Three breaker poles rest on two cross bearers, and one of these members carries the bearers' ends on each side of the frame. It runs between the front and rear posts, 2,080 mm from face to face. Its top is 1,700 mm above ground.

Measured from the front post's face, the front bearer rests at 600 to 660 mm and is fixed for good. The rear one rests at 1,640 to 1,700 mm and must come off: one M12 bolt at 1,675 mm, 30 mm inward from the posts' centreline. On the left, flat stays lie against the outer side of that centreline, so keep inward of it.

Each bearer end brings 6.4 kN of weight, with the poles estimated at 2.6 t. Line pull adds 4.5 kN at one bearer and takes it off the other, either way round.

One design should serve both sides. 600 a year, for outdoor use.

This is a beam loaded from above at two places, so it is a channel on edge: 100 x 50 x 6 mm S235, sawn to 2,080 mm and welded between the posts. The web's outer face lies on the posts' centreline, clear of the stays, and the flanges point inward under the bearers.

If the ends were hinged, 10.9 kN at the front bearer and 1.9 kN at the rear would give 5.0 kN m: 5,000,000 / 33,400 = 150 MPa. With the pull reversed, the section at the bolt holes sees 3,820,000 / 26,200 = 146 MPa. S235 yields at 235 MPa, and the welded ends relieve the span further.

The 13.5 mm hole goes through both flanges. The same piece, turned over, then fits the other side, and the shop needs one drilling jig.

It is galvanised after welding.

The part in CadQuery (millimetres):

```python
"""Girder. Drawn for the left side; turned over, it serves on the right.
x runs from the middle of its length toward the front post, whose face is at x = 1040; y runs inward from the posts' centreline, and z up from mid-height."""

import cadquery as cq

CLEARANCE = {4: 4.5, 5: 5.5, 6: 6.6, 8: 9, 10: 11, 12: 13.5, 16: 18, 20: 22}
FRAME_X = 1300
FRAME_Y = 1150
LEG_GAUGE = 60
POST = 100
POST_X, POST_Y = FRAME_X - LEG_GAUGE, FRAME_Y - LEG_GAUGE
SPAN_Y = POST_Y - POST / 2
GIRDER = (100, 50, 6)
POLE_Y = 110
RIB_AT = 480
SADDLE_T = 10
BEARER_AT = RIB_AT + SADDLE_T
BEARER_BOLT_X, BEARER_BOLT_AT = POST_X - 30, BEARER_AT + 35


def channel(size, length):
    """Along x, its web upright on y = 0 and its flanges toward +y."""
    web, flange, wall = size
    return (
        cq.Workplane("YZ")
        .polyline([
            (0, -web / 2),
            (flange, -web / 2),
            (flange, -web / 2 + wall),
            (wall, -web / 2 + wall),
            (wall, web / 2 - wall),
            (flange, web / 2 - wall),
            (flange, web / 2),
            (0, web / 2),
        ])
        .close()
        .extrude(length / 2, both=True)
    )


girder = (
    channel(GIRDER, 2 * SPAN_Y)
    .copyWorkplane(cq.Workplane("XY", origin=(0, 0, GIRDER[0] / 2)))
    .pushPoints([(-POLE_Y - BEARER_BOLT_AT, POST_X - BEARER_BOLT_X)])
    .hole(CLEARANCE[12])
)

result = girder
```
